Under the water tank of a mopping robot, a groove 4.4 mm wide and 1.9 mm deep runs straight from x −72 to x 89.5 mm, measured between the centres of its round ends from the robot's middle, in a flat PC floor with at least 1.4 mm of land on either side. This part closes the groove from below and shares up to 5 ml a minute, pumped in at x 89.5, evenly among five 7 mm cups in the mop at x −72, −36, 0, 36 and 72, without dripping when the pump stops. The cups are 2.5 mm deep and rise to within 2.1 mm of the tank floor. The water enters the groove through a check valve that opens at 7 kPa and shuts off the tank when the pump stops; the valve's top is 17 mm above the underside of the tank floor. Plan for 200,000 a year.

Even sharing means that the groove must resist far less than the outlets. Five jets of 0.6 mm have 1.4 mm² together, while the closed channel keeps 4.4 × 1.4 = 6.2 mm². For a steady 5 ml a minute that is not enough, and the strip would not share it evenly. The water loses 7 Pa between the first jet and the last but only about 11 Pa in a jet, so even with all five running the nearest cup gets well over half as much again as the farthest. Worse, one open jet passes the whole flow at about 90 Pa, while surface tension keeps the others shut up to 480 Pa.

The designer of the pump and its control is therefore asked for bursts of 100 ml a minute, each 0.2 s long, one every 4 s for the full 5 ml and fewer for less. Four open jets then need over 1000 Pa, which opens the fifth, and once all five run the farthest cup gets only about a tenth less than the nearest. A burst brings each cup 0.07 ml, and a cup holds 0.1 ml. Whether the pump reaches this flow in so short a burst, and whether each jet opens at the smallest flow, has to be tested.

The same small holes stop the drip. Surface tension holds about 4 × 0.072 / 0.0006 = 480 Pa in each, and the water between them and the top of the check valve, at most 18 mm high, presses with at most 180 Pa. They need that valve: a full tank, 51 mm high above the jets, would press with 500 Pa and drip.

The strip is injection moulded in PC, like the tank floor, so the two can be welded all round without glue or gasket. It is 7.2 mm wide, which gives 1.4 mm of weld on each side. A tongue 0.5 mm high and 4.2 mm wide enters the groove and locates it. The plate is 1.2 mm thick and keeps 0.9 mm to the raised cups. Five pins in the mould form the jets.

The model, in CadQuery, has only the strip; the check valve is a part of its own, and the bursts are a matter of the pump's control:

```python
"""Drip strip."""

import cadquery as cq

Z_BIN = 12.1
DRIP = (89.5, -115)
CHANNEL_W = 4.4
JET_D = 0.6
DRIP_STRIP_T = 1.2
DRIP_HOLES = [(x, DRIP[1]) for x in (-72, -36, 0, 36, 72)]


def channel(grow=0):
    """The water's way under the tank, from the check valve to the farthest jet."""
    start, width = DRIP_HOLES[0][0], CHANNEL_W + 2 * grow
    middle = ((start + DRIP[0]) / 2, DRIP[1], Z_BIN)
    return cq.Workplane("XY", origin=middle).slot2D(DRIP[0] - start + width, width)


def make_drip_strip():
    strip = channel(1.4).extrude(-DRIP_STRIP_T).union(channel(-0.1).extrude(0.5))
    jets = (
        cq.Workplane("XY", origin=(0, 0, Z_BIN - DRIP_STRIP_T))
        .pushPoints(DRIP_HOLES)
        .circle(JET_D / 2)
        .extrude(DRIP_STRIP_T + 0.5)
    )
    return strip.cut(jets)


result = make_drip_strip()
```
